Design the bulkhead body that carries a vacuum sensor on a panel and joins it to its tube. The datum is the sensor end's face.

- Sensor: a 1/8-27 NPT stem, 10.6 mm long, engaged 6 mm.
- Panel: 13 mm hole, 3 to 12 mm thick, clamped by a 4.8 mm thick 1/2-20 UNF nut at 8 Nm.
- Tube: 6.35 mm nylon, sealed by a 6.07 x 1.78 mm O-ring.
- Collet: a 7.7 mm sleeve with sprung fingers reaching 12.5 mm below its head. The fingers end in 8.3 mm barbs with a 15 degree back face, which is 7.8 mm across at 10.2 mm below the head. At rest the head stands 1.2 mm off this part, and pressing it down frees the tube.

The line sees full vacuum, oil mist and, in a fault, 8 bar. Fitters use 11/16 inch spanners. Make 20,000 a year.

Everything is round except the spanner flats, so I turn it from 17.46 mm hexagon bar in free-cutting C360 brass. It is 35 mm long. The panel seats at 13.2 mm, against the hexagon, and a relief there gives the shank's thread a clean end.

The collet fixes the tube end. A 7.8 mm throat guides its sleeve, and 9 mm down a 15° cone, on which the barbs rest, opens to a 9 mm chamber. The chamber's floor is 14.8 mm deep: with the collet pressed home, 2.3 mm remains for the 1.78 mm O-ring. Round the tube that ring is squeezed about 24%. Below it a 6.6 mm socket steadies the tube and stops it 20 mm in.

The wall beside the chamber is 1.07 mm at the thread root. At 8 Nm the nut pulls about 3,150 N, or 93 MPa there, so I would allow no more than 10 Nm.

The part in CadQuery (millimetres):

```python
"""Adapter."""

from math import cos, radians, tan
import cadquery as cq

NPT_D = 10.29
UNF_D = 12.7
HEX_CHAMFER = 30
FITTING_AF, FITTING_FACE_D, ADAPTER_CORNER_D = 17.46, 17.2, 19.7  # 11/16 inch hexagon
ADAPTER_L, BARREL_D, BARREL_L, BARREL_R, BARREL_SHOULDER, PANEL_Z = 35, 16, 3.4, 0.8, 20, 13.2
RELIEF_D, RELIEF_L = 11, 3.3
PORT_DEPTH, PORT_THREAD_L, NPT_DRILL, PASSAGE_D = 12, 10, 8.1, 4.5
TUBE_BORE, TUBE_DEPTH = 6.6, 20  # push-in socket for 1/4 inch tube
THROAT_D, CONE_DEPTH, CONE_ANGLE = 7.8, 9, 15
CHAMBER_D, CHAMBER_DEPTH = 9, 14.8  # the O-ring lies between floor and collet, squeezed 24% by the tube
LEAD_IN = 0.3  # on port, throat and socket
CHAMBER_Z = ADAPTER_L - CHAMBER_DEPTH
CONE_SLOPE, HEX_SLOPE = tan(radians(CONE_ANGLE)), tan(radians(HEX_CHAMFER))
BARREL_SIDE = [(BARREL_D / 2, BARREL_L), (ADAPTER_CORNER_D / 2, BARREL_L + (ADAPTER_CORNER_D - BARREL_D) / 2 * tan(radians(BARREL_SHOULDER)))]
PANEL_SIDE = [(ADAPTER_CORNER_D / 2, PANEL_Z - (ADAPTER_CORNER_D - FITTING_FACE_D) / 2 * HEX_SLOPE), (FITTING_FACE_D / 2, PANEL_Z)]
RELIEF = [(RELIEF_D / 2, PANEL_Z), (RELIEF_D / 2, PANEL_Z + RELIEF_L), (UNF_D / 2, PANEL_Z + RELIEF_L + (UNF_D - RELIEF_D) / 2)]
SHANK_TIP = [(UNF_D / 2, ADAPTER_L - (UNF_D - RELIEF_D) / 2), (RELIEF_D / 2, ADAPTER_L)]
THROAT = [(THROAT_D / 2 + LEAD_IN, ADAPTER_L), (THROAT_D / 2, ADAPTER_L - 2 * LEAD_IN)]
CHAMBER = [(THROAT_D / 2, ADAPTER_L - CONE_DEPTH), (CHAMBER_D / 2, ADAPTER_L - CONE_DEPTH - (CHAMBER_D - THROAT_D) / 2 / CONE_SLOPE),
           (CHAMBER_D / 2, CHAMBER_Z)]
TUBE_LEAD = [(TUBE_BORE / 2 + LEAD_IN, CHAMBER_Z), (TUBE_BORE / 2, CHAMBER_Z - LEAD_IN)]

hexagon = cq.Workplane("XY").polygon(6, FITTING_AF / cos(radians(30))).extrude(ADAPTER_L)
adapter = (
    cq.Workplane("XZ")
    .polyline([(0, 0), (BARREL_D / 2, 0), *BARREL_SIDE, *PANEL_SIDE, *RELIEF, *SHANK_TIP, (0, ADAPTER_L)])
    .close()
    .revolve(360, (0, 0, 0), (0, 1, 0))
    .faces("<Z").edges().fillet(BARREL_R)
    .intersect(hexagon)
)

# Pipe port
adapter = (
    adapter.faces("<Z").workplane(origin=(0, 0, 0))
    .cboreHole(NPT_DRILL, NPT_D, PORT_THREAD_L, PORT_DEPTH)
    .faces("<Z").edges(cq.selectors.RadiusNthSelector(0)).chamfer(LEAD_IN)
)

# Tube socket, and the chamber that holds the O-ring and whose cone closes the collet
chamber = (
    cq.Workplane("XZ")
    .polyline([(0, ADAPTER_L), *THROAT, *CHAMBER, *TUBE_LEAD, (0, TUBE_LEAD[1][1])])
    .close()
    .revolve(360, (0, 0, 0), (0, 1, 0))
)
adapter = (
    adapter.faces(">Z").workplane(origin=(0, 0, ADAPTER_L))
    .cboreHole(PASSAGE_D, TUBE_BORE, TUBE_DEPTH)
    .cut(chamber)
)

result = adapter
```
